The fabric corset of an exoskeleton has to come off its back plate for washing. Two small clamps hold it, one above the other, on the wearer's side of the plate.

- Stack: 2 mm metal plate, 3 mm fabric, then this part.
- Plate and fabric have 4.5 mm holes, 70 mm apart on a level line. They are reached from behind the plate.
- The wearer leans against a 10 mm foam pad with an opening for the clamp. Nothing hard may come near the pad's surface.
- The corset pulls away from the plate with up to 203 N on each clamp.
- The fabric must be pressed between the holes too, not only at them.
- Sweat and frequent washing.
- 200 a year.

A flat bar presses the fabric along its whole length, where two loose washers would let it pucker between the screws. I tap the bar itself, so the screws go in from behind and no head or nut faces the wearer.

It is 5 mm thick. An M4 × 10 screw passes 2 mm of plate and 3 mm of fabric and fills the remaining 5 mm of thread, ending flush. That also leaves 5 mm of foam depth over the bar. Under 203 N spread over the 70 mm span it bends with 1.8 N m, which gives 27 MPa in a 16 × 5 mm section.

The bar is 86 mm long, 8 mm past each hole, and its corners are rounded by 5 mm so that they do not cut the fabric. It is laser-cut from 7075-T6 plate and tapped in a jig, then tumbled and anodised against sweat.

The model, in build123d:

```python
"""Corset bar."""

from build123d import *

SIDES = (1, -1)
GRIP_W = 16
GRIP_T = 5
GRIP_END = 8
CORSET_GRIP = 70


def outline(corners, holes=()):
    """A flat shape through corners (x, y) or (x, y, radius), less round holes (x, y, d)."""
    with BuildSketch() as sketch:
        with BuildLine():
            Polyline(*[c[:2] for c in corners], close=True)
        make_face()
        for x, y, r in (c for c in corners if len(c) == 3):
            fillet(sketch.vertices().sort_by_distance((x, y, 0))[0], r)
        for x, y, d in holes:
            with Locations((x, y)):
                Circle(d / 2, mode=Mode.SUBTRACT)
    return sketch.sketch


def rectangle(x0, x1, y0, y1, r=0, holes=()):
    return outline([(x, y, r) if r else (x, y) for x, y in ((x0, y0), (x1, y0), (x1, y1), (x0, y1))], holes)


def grip_outline(span, holes=0):
    return rectangle(-span / 2 - GRIP_END, span / 2 + GRIP_END, -GRIP_W / 2, GRIP_W / 2, 5, [(s * span / 2, 0, holes) for s in SIDES if holes])


sketch = grip_outline(CORSET_GRIP, 4)
thickness = GRIP_T

with BuildPart() as piece:
    extrude(sketch, thickness, dir=(0, 0, 1))

result = piece.part
```
